In a delivery drone, two battery packs slide in side by side between a tray and the hub plate above it. This part closes one side of that bay.

Measure from the middle of the wall's foot, on the tray's top face:
- The hub plate's underside is 106 mm up.
- Tray (3 mm thick) and hub plate (2.5 mm) each have two slots, 18.3 × 2.3 mm with round ends, centred 20 mm either side of the middle.
- A foam pad, 50 × 30 mm, is glued to the inner face, centred 52 mm up. It steadies the pack.
- With the craft on its side, both packs, 5 kg together, lean on that pad with 49 N.
- The bay's other parts are screwed together round this one, so it should need no fixings of its own.
- Keep it light and cheap, and let air reach the pack. 300 a year.

Slots above and below can trap a flat sheet, so the wall needs no screws. It is routed from 2 mm phenolic laminate, which enters the 2.3 mm slots freely.

The body is 156 × 105.7 mm, 0.3 mm lower than the bay, so that it never holds tray and hub plate apart. Two tabs, 16 mm wide, stand out 2.5 mm at the top and two at the bottom. A round cutter cannot leave a sharp inner corner, so each tab has a 2 mm radius relief on both sides of its root, and the wall's edge can sit flat.

Two windows, 24 × 76 mm, save weight and let air through. They are 88 mm apart, which leaves the 50 mm pad on solid sheet. Taking that middle part as a beam 106 mm high, 49 N gives about 22 MPa.

CAD program (build123d, mm):

```python
"""Bay wall."""

from functools import cache
from build123d import *

def four(x, y):
    return [(x, y), (-x, y), (-x, -y), (x, -y)]


SIDES = (1, -1)
HUB_Z = 604
PLATE_T = 2.5
TRAY_Z = 495
TRAY_T = 3
TRAY_TOP = TRAY_Z + TRAY_T
BAY_WALL_T = 2
BAY_WALL_L = 156
BAY_TABS, BAY_TAB_W, BAY_WALL_PLAY = (-20, 20), 16, 0.3
CUT = Mode.SUBTRACT


@cache
def make_bay_wall():
    """Lies flat: x runs fore and aft, y up. The origin is at mid-height, 52.85 mm above the tray."""
    high = HUB_Z - TRAY_TOP - BAY_WALL_PLAY
    with BuildPart() as wall:
        with BuildSketch():
            RectangleRounded(BAY_WALL_L, high, 4)
            with Locations([(x, 0) for x in BAY_TABS]):
                Rectangle(BAY_TAB_W, high + 2 * PLATE_T)
            with Locations([(x + u, v) for x in BAY_TABS for u, v in four(BAY_TAB_W / 2 + 2, high / 2)]):
                Circle(2, mode=CUT)  # reliefs for the cutter
            with Locations([(s * 56, 0) for s in SIDES]):
                RectangleRounded(24, 76, 8, mode=CUT)
        extrude(amount=BAY_WALL_T)
    return wall.part


result = make_bay_wall()
```
